Inside the closed box of an inspection cart, four posts tie the battery tray to the deck, so that the deck's carrying handle also lifts the floor. Measured from the tray's upper face, the deck's underside is at 94.8 mm; an M5 screw stands 10.8 mm up through the tray, and an M8 screw reaches 12 mm down through a 9 mm hole in the deck. One post may have to carry the loaded cart's 330 N alone, the tray's edge lies 10 mm from the post's axis, and 40 posts are needed a year.

The post is a spacer and a tie at once, so its length must match the deck's height and its ends must be square. I turn it from 14 mm 6061 bar, faced to 94.8 mm with 0.5 mm chamfers.

The diameter comes from the deck's 9 mm hole: 14 mm leaves a seat 2 mm wide round it after the chamfer, and 3 mm of wall round the M8 thread. It also stays inside the tray's edge.

Strength isn't the issue. At 330 N the threaded end sees 330/104 = 3 MPa, and the M5 screw 330/14.2 = 23 MPa. The threads are blind, M5 13 mm deep and M8 16 mm deep, so neither screw bottoms before it clamps.

The model, in CadQuery:

```python
"""Pillar."""

import cadquery as cq

SHEET = 1.9
TRAY_T = 2.28
PITCH = {3: 0.5, 4: 0.7, 5: 0.8, 6: 1, 8: 1.25, 10: 1.5, 12: 1.75}
SHIM_T = 1.5
FLOOR_Z = 20
RIM_Z = 137.5
DECK_UNDER = RIM_Z + SHIM_T
INSIDE_Z = FLOOR_Z + SHEET
PILLAR_D = 14
TRAY_SPACER_L = 20
TRAY_Z = INSIDE_Z + TRAY_SPACER_L + TRAY_T


def tapped(size, z, into, depth):
    """A blind tapped hole on the Z axis, from z up (into=1) or down (into=-1), ending in the drill's point."""
    r, core = size / 2, round(size - PITCH[size], 1) / 2
    drilled = depth + 2.5 * PITCH[size]  # full-diameter depth of the drill
    section = [
        (0, -0.2),
        (r, -0.2),
        (r, depth),
        (core, depth),
        (core, drilled),
        (0, drilled + 0.6 * core),
    ]
    return (
        cq.Workplane("XZ")
        .polyline([(x, z + into * y) for x, y in section])
        .close()
        .revolve(360, (0, 0, 0), (0, 1, 0))
    )


PILLAR_L = DECK_UNDER - TRAY_Z

pillar = (
    cq.Workplane("XY")
    .circle(PILLAR_D / 2)
    .extrude(PILLAR_L)
    .faces("<Z or >Z")
    .edges()
    .chamfer(0.5)
    .cut(tapped(5, 0, 1, 13))
    .cut(tapped(8, PILLAR_L, -1, 16))
)

result = pillar
```
